In a holder for four AA cells, four of these pieces each touch a cell's plus pip, 5.1 mm in diameter, and the fifth anchors the last minus spring. All five sit in 2.6 mm holes through a plastic end wall 1.3 mm thick. Each also clamps a flat contact against the wall's inside: a wire eye of 0.6 mm wire, 3.7 mm over its outside, or a tag of the same thickness. The joint must stay tight for good and carry up to 2.7 A. A cell presses on it with 8 to 9 N. The last minus spring's smallest turn, 4.4 mm inside, must pass round the piece. 150,000 are needed a year.

One piece has to be contact, clamp and fastener, and a hollow rivet is all three. It is cold headed in brass, which conducts well and rolls over without cracking.

The domed head is 4.2 mm in diameter and 0.7 mm high. It covers the 3.7 mm eye, passes inside the 4.4 mm spring turn, and gives the cell's pip a raised point to press on.

The shank is 2.5 mm in diameter with a 0.25 mm wall. So thin a tube curls outward under little force, which spares the plastic wall. The current hardly enters it: from the pip it goes through the head straight into the contact clamped beneath. Above the shank's edge the head is 0.5 mm thick, which gives π x 2.5 x 0.5 = 3.9 mm² of brass on that way. Between head and curl it grips 1.9 mm: the wall and the 0.6 mm contact. The rolled rim spreads to 3.6 mm outside, well over the 2.6 mm hole.

The model, in build123d:

```python
"""Contact rivet. As set: its head clamps a spring's eye or the tag, and its rim is rolled over outside the wall."""

from build123d import *

HOLDER_WALL = 1.3
RIVET_D, RIVET_WALL, RIVET_HEAD, RIVET_RIM, RIVET_CURL = 2.5, 0.25, (4.2, 0.7), 0.15, 0.15
SPRING_WIRE = 0.6


def tubular_rivet(length):
    """A domed head on a hollow shank; z = 0 is the underside of the head."""
    with BuildPart() as rivet:
        with BuildSketch(Plane.XZ):
            with BuildLine():
                Polyline((0, RIVET_HEAD[1]), (0, 0), (RIVET_D / 2 - RIVET_WALL, 0), (RIVET_D / 2 - RIVET_WALL, -length), (RIVET_D / 2, -length), (RIVET_D / 2, 0), (RIVET_HEAD[0] / 2, 0), (RIVET_HEAD[0] / 2, RIVET_RIM))
                TangentArc((0, RIVET_HEAD[1]), (RIVET_HEAD[0] / 2, RIVET_RIM), tangent=(1, 0))
            make_face()
        revolve(axis=Axis.Z)
    return rivet.part


grip = HOLDER_WALL + SPRING_WIRE
with BuildPart() as rivet:
    add(tubular_rivet(grip))
    with BuildSketch(Plane.XZ), Locations((RIVET_D / 2 + RIVET_CURL, -grip)):
        Circle(RIVET_CURL + RIVET_WALL)
        Circle(RIVET_CURL, mode=Mode.SUBTRACT)
        Rectangle(RIVET_D, RIVET_D, align=(Align.CENTER, Align.MIN), mode=Mode.SUBTRACT)
    revolve(axis=Axis.Z)

result = rivet.part
```
